Gas shoots out of a 0.08 mm orifice and must draw in air and mix with it before it burns. This part does the mixing, and carries the jet head. Datum: the collar of the brass nipple that it stands on, 4 mm across.

The nipple's tip, 2.82 mm in diameter, rises 2.8 mm from there, with the orifice at its end. A ceramic cup, shared by all four jets, must rest 7.5 mm up. Its floor is 1.5 mm thick with 3.5 mm holes. The jet head has a 2.8 mm socket, 2.4 mm deep, and must sit clear of the ceramic. Neighbouring jets are 5.2 mm away. The head reaches about 250 °C, while the manifold under the nipple has rubber seals, so little heat should come down. The spark's current does have to. Air arrives from the sides. There are four in each torch, 800,000 a year.

It must pass current but little heat, which points to stainless steel: it conducts about a seventh as well as brass. Grade 303 turns easily, and that matters at 800,000 a year.

A 2.8 mm socket, 3 mm deep, presses on the nipple's tip. Ahead of it is a 1.6 mm mixing bore, 8.2 mm long. One cross hole, also 1.6 mm, opens it on both sides 4.6 mm up, so that its edge is 1 mm in front of the nipple's tip and the jet pulls air past it. The two openings have 4 mm² together, twice the bore.

The outside steps down twice. The 4 mm barrel ends at 7.5 mm and carries the ceramic. A 3.3 mm neck, 1.7 mm long, passes through its floor and stops the jet head 0.2 mm above it, so pressing on the head never loads the ceramic. A 2.82 mm knurl holds the head.

The part in CadQuery (millimetres):

```python
"""Mixing tube."""

import cadquery as cq

GRIP = 0.02
EDGE = 0.15  # chamfer at the ends of turned pieces
GRIP_D = 30

# (diameter, length) of each step, from the bottom up
BARREL, NECK, KNURL = (4, 7.5), (3.3, 1.7), (2.8 + GRIP, 2)
SOCKET, BORE = (2.8, 3), (1.6, 8.2)
AIR_PORT = (1.6, 4.6)  # diameter, height

# Turned outside, with both ends chamfered
body = (
    cq.Workplane("XY")
    .circle(BARREL[0] / 2).extrude(BARREL[1])
    .faces(">Z").workplane().circle(NECK[0] / 2).extrude(NECK[1])
    .faces(">Z").workplane().circle(KNURL[0] / 2).extrude(KNURL[1])
    .faces("<Z or >Z").edges().chamfer(EDGE)
)

# Socket at the bottom, bore through the rest
socket = cq.Workplane("XY").circle(SOCKET[0] / 2).extrude(SOCKET[1])
bore = cq.Workplane("XY").circle(BORE[0] / 2).extrude(SOCKET[1] + BORE[1])

# Cross hole along y
air_port = (
    cq.Workplane("XZ", origin=(0, 0, AIR_PORT[1]))
    .circle(AIR_PORT[0] / 2)
    .extrude(GRIP_D / 2, both=True)
)

result = body.cut(socket).cut(bore).cut(air_port)
```
